- Purpose: joins a drone's landing leg to the skid it stands on.
- Datum: the skid's axis, which the leg's axis meets. The two axes are square to each other. The leg leans 16° from upright, across the skid; heights on it are taken along it.
- Skid: a tube 16 mm outside, running 226 mm to each side.
- Leg: a tube 25 mm outside with a 1 mm wall. Its end stands 9.5 mm above the datum. A 3.2 mm hole crosses it 17 mm above the datum, square to the skid.
- The ground lies 13 mm below the skid's axis.
- Worst load: a landing on the skids' ends, 43 N upwards at 214 mm from the leg.
- The skid must not turn about the leg.
- The leg must come out again for repair; the skid may stay in for good.
- Grass, grit and damp; −10 to 40 °C.
- 80 a year.

A landing on the skid's end puts 43 N × 214 mm = 9.2 N·m into the leg's socket. I make the socket 44 mm high, so it holds the tube over 34.5 mm and the couple stays near 400 N.

The leg must come out, so its socket clamps. I slit it on one side only, from 17 mm up. The rest of the ring stays whole to carry the couple. An M2.5 screw through an ear near the top closes the 1.2 mm slit, and a rib ties the ear down to the body.

A clamp could still let the skid turn, so an M3 bolt passes through the leg's cross hole. As the leg leans, the landing also twists the skid about it with 9.2 N·m × sin 16° = 2.5 N·m, some 100 N on the bolt at each side of the tube. Flats 29 mm apart seat its head and nut.

The skid stays in for good, so it is bonded in a closed sleeve 32 mm long. At 21 mm across, the sleeve keeps 2.5 mm off the ground. Crossed bores and a slit in one small piece suit nylon powder printing. The leg's bore can't be left as printed: it has 0.04 mm of play, printing strays by 0.2 mm or more, and the lowest 7.5 mm has no slit to take that up. So I have it printed at 24.4 mm, which leaves 0.32 mm a side, and bored out to 25.04 mm down to its floor. The program keeps the piece to print as `blank`; `result` is the bored tee.

CAD program (CadQuery, mm):

```python
"""Skid tee. The skid is bonded in the closed sleeve along x. The leg's socket is slit on one side only, where the ear clamps it; a bolt through the flats keeps the skid in line."""

import cadquery as cq
from math import cos, radians, sin

M3_CLEAR = 3.4
M25_CLEAR = 2.9
LEAD_IN = 0.5
BOND_PLAY = 0.4
TUBE_D = 25
SKID_D = 16
CUSHION_D = 26
LEG_PIVOT_Z = 411
LEG_SPLAY = 16
LEG_OFFSET = 9
LEG_L = (LEG_PIVOT_Z - CUSHION_D / 2 - LEG_OFFSET * sin(radians(LEG_SPLAY))) / cos(radians(LEG_SPLAY))
SOCKET_FLOOR = 36
LEG_TUBE_L = 366
EAR_W = 10
SLIT = 1.2
TEE_H, TEE_D, TEE_W, TEE_FLATS, TEE_WAIST, TEE_PANEL, TEE_EAR, TEE_SCREW_Z = 44, 31, 21, 29, 7.5, 23, (18.5, 38), 17
PRINTED_BORE_D, LEG_BORE_D, LEG_BORE_L = 24.4, TUBE_D + 0.04, TEE_H - (LEG_L - SOCKET_FLOOR - LEG_TUBE_L)

tee = (
    cq.Workplane("XZ")
    .polyline([(0, 0), (TEE_W / 2 - 0.5, 0), (TEE_D / 2, TEE_WAIST), (TEE_D / 2, TEE_H), (0, TEE_H)])
    .close()
    .revolve(360, (0, 0, 0), (0, 1, 0))
)
flats = cq.Workplane("XY").rarray(1, TEE_FLATS + 10, 1, 2).rect(TEE_D, 10).extrude(TEE_PANEL)
sleeve = cq.Workplane("YZ").circle(TEE_W / 2).extrude(TEE_D / 2 + 0.5, both=True)
# ear and its rib
ear = (
    cq.Workplane("XZ")
    .polyline([TEE_EAR, (11, TEE_EAR[1]), (9.5, TEE_SCREW_Z)])
    .close()
    .offset2D(4.5)
    .extrude(EAR_W / 2, both=True)
)
tee = tee.cut(flats).union(sleeve).union(ear)

tee = tee.copyWorkplane(cq.Workplane("XY", origin=(0, 0, TEE_H))).cskHole(
    PRINTED_BORE_D, TUBE_D + 2 * LEAD_IN, 90, depth=LEG_BORE_L
)
for plane, s in (("YZ", 1), ("ZY", -1)):
    tee = tee.copyWorkplane(cq.Workplane(plane, origin=(s * (TEE_D / 2 + 0.5), 0, 0))).cskHole(
        SKID_D + BOND_PLAY, SKID_D + BOND_PLAY + 2 * LEAD_IN, 90, depth=TEE_D
    )

slit = cq.Workplane("XY", origin=(TEE_D / 2, 0, TEE_SCREW_Z)).box(TEE_D, SLIT, TEE_H, centered=(True, True, False))
ear_screw = cq.Workplane("XZ").center(*TEE_EAR).circle(M25_CLEAR / 2).extrude(TEE_D, both=True)
skid_bolt = cq.Workplane("XZ").center(0, TEE_SCREW_Z).circle(M3_CLEAR / 2).extrude(TEE_D, both=True)
blank = tee.cut(slit).cut(ear_screw).cut(skid_bolt)  # the piece to print

# bored out after printing
bore = cq.Workplane("XY", origin=(0, 0, TEE_H)).circle(LEG_BORE_D / 2).extrude(-LEG_BORE_L)

result = blank.cut(bore)
```
